A strip of LEDs under the robot's overhanging rim shows its state in green or blue. People should see an even line of light, not separate dots, and should not be able to touch the board.

The rim's underside is flat; use it as datum, with the board's centre as the middle. The board is 640 mm long, 14 mm wide and 1.6 mm thick, stuck to the rim with its LEDs facing down. Its plugs go up through the rim. Your part is stuck over the board from below.

Sideways there is 25 mm free each way from the board's centre line. A laser scanner looks along about 30 mm below the rim, so hang down no more than 10 mm. The part gets knocked by cleaning cloths, nothing worse. Two per robot, 600 a year.

The shape is the same all along, so I take opal polycarbonate channel and saw it to length. The opal material scatters the light, and polycarbonate doesn't crack when a cloth catches it.

Inside, the channel is 16 mm wide and 5 mm deep. That leaves 1 mm on each side of the board and 3.4 mm below it for the LEDs and for their light to spread. With 2 mm walls it measures 20 x 7 mm outside and stays well above the scanner's view.

Whether dots show hangs on the LEDs' spacing, which I haven't been given. Under LEDs about 1 mm high, 2.4 mm is left before the opal, and the line looks even only if LEDs of one colour stand about that close together. At 8 mm or more apart they will show as dots, and the 3 mm of height still free won't cure that. So the board needs closely set LEDs, and I try a piece of channel over a lit board before ordering the rest.

The two edges of the channel, 2 mm wide each, rest on the rim and take the adhesive tape. No screws cross the light.

At 646 mm it laps the board by 3 mm at each end, which covers the board's ends without end caps. The lower outside corners are bevelled.

CAD program (OpenSCAD, mm):

```openscad
// Side diffuser, drawn upside down: z runs down from the rim's underside, x along the board from its centre.

$fn = 96;

SIDE_LIGHT = 640;
DIFFUSER_W = 20;
DIFFUSER_H = 7;
DIFFUSER_T = 2;
DIFFUSER_LAP = 3;

module diffuser_section() {
    w = DIFFUSER_W / 2;
    h = DIFFUSER_H;
    t = DIFFUSER_T;
    half = [[w - t - 1, h - t], [w - t, h - t - 1], [w - t, 0], [w, 0], [w, h - t], [w - t, h]];
    polygon(concat(half, [for (i = [len(half) - 1 : -1 : 0]) [-half[i][0], half[i][1]]]));
}

length = SIDE_LIGHT;

module channel() {
    rotate([90, 0, 90])
        linear_extrude(height = length + 2 * DIFFUSER_LAP, center = true)
            diffuser_section();
}

channel();
```
